An open power supply with 240 V on its board stands in an earthed steel case. This part keeps the two apart and leads cooling air through the supply. Datum: the supply's centre and the case floor (x right, y to the rear, mm).

- Supply board 127 x 170, underside 7 above the floor, on nine posts of 4.2 diameter: x ±58.5 at y 0, ±80; x 0 at y 0, ±55.
- Case wall at x -79.
- Air arrives through an opening at y -98, beside a partition that starts at x 68.
- Fans stand at y 100, also well to the right of the supply; all must be able to draw air from it.
- Two backup leads leave to the right at about y 70.
- The lid's insulation is 41.2 above the floor.
- Flame-retardant, air to 60 °C.
- 20,000 a year; fitted before the supply.

Insulation and duct can be the same film. I take flame-retardant PC, 0.5 mm thick, die-cut flat with an adhesive back and folded warm into a trough with 1 mm inside radii.

The trough is 135 mm wide between the middles of its walls, so about 3.7 mm stays free on each side of the board. It is 187 mm long and starts at the air opening. Both walls rise 41.2 mm to meet the insulation under the lid, which closes the duct.

Between the left wall and the case wall lie 11 mm, about 8% of the air opening's width, and without a stop the air that enters there passes the supply by. So the left wall has a flap at its front edge, folded out to the case wall: 11 mm wide, from 2 to 39 mm above the floor, so that it ends under the case wall's ledge. It flexes past that ledge as the film goes in. The slits round it leave about 1% of the opening.

The right wall ends 46 mm before the rear edge. Through that opening the fans on the right draw on the supply as well, and the backup leads come out there.

Nine holes of 6 mm pass the posts with 0.9 mm all round, so the film drops over them before the supply goes in.

The model, in CadQuery:

```python
"""Insulator. Also the supply's duct, which begins at the baffle. Its inner wall ends early, so that every fan can draw on it; a flap closes the gap between its outer wall and the case."""

import cadquery as cq

HEIGHT = 43.7
T = 1
MAIN_Y = (15, 250)
PSU_AT, PSU_W, PSU_L = (-140, 349), 127, 170
PSU_HOLES = [(i * (PSU_W / 2 - 5), j * (PSU_L / 2 - 5 if i else 55)) for i in (-1, 0, 1) for j in (-1, 0, 1)]  # the middle row carries the transformers
FILM, FILM_R, FILM_TOP, INSULATOR, FILM_HOLE = 0.5, 1, HEIGHT - T - 0.5, (PSU_W + 8, PSU_L + 8), 6
DUCT_SHIFT = 46
FLAP_W, FLAP_Z = 11, (2, 39)  # out to the case wall, and up to its ledge
BAFFLE_Y = MAIN_Y[1] + 1
DUCT_MOUTH = PSU_AT[1] - BAFFLE_Y + FILM / 2
BACK = (True, False, False)

x, y = INSULATOR[0] / 2, INSULATOR[1] / 2


def trough(width, bottom, r):
    """Block along the duct, its two lower edges rounded with radius r."""
    return (
        cq.Workplane("XY", origin=(0, -DUCT_MOUTH, bottom))
        .box(width, y + DUCT_MOUTH, FILM_TOP - T - bottom, centered=BACK)
        .edges("|Y and <Z")
        .fillet(r)
    )


film = trough(2 * x + FILM, 0, FILM_R + FILM).cut(trough(2 * x - FILM, FILM, FILM_R))
film = film.cut(
    cq.Workplane("XY", origin=(x, y - DUCT_SHIFT, 0))
    .box(FILM + 2 * FILM_R, DUCT_SHIFT, FILM_TOP, centered=BACK)
)
film = film.cut(
    cq.Workplane("XY").pushPoints(PSU_HOLES).circle(FILM_HOLE / 2).extrude(FILM)
)

# The outer wall ends where the flap's fold begins
fold, corner = FILM_R + FILM, "|Z and >X and <Y"
film = film.cut(
    cq.Workplane("XY", origin=(-x, -DUCT_MOUTH, fold))
    .box(FILM + 2 * FILM_R, fold, FILM_TOP, centered=BACK)
)
block = (
    cq.Workplane("XY", origin=(-x - FLAP_W / 2, -DUCT_MOUTH, FLAP_Z[0]))
    .box(FLAP_W + FILM, 2 * fold, FLAP_Z[1] - FLAP_Z[0], centered=BACK)
)
behind = block.translate((-FILM, FILM, 0)).edges(corner).fillet(FILM_R)
film = film.union(block.edges(corner).fillet(fold).cut(behind))

result = film
```
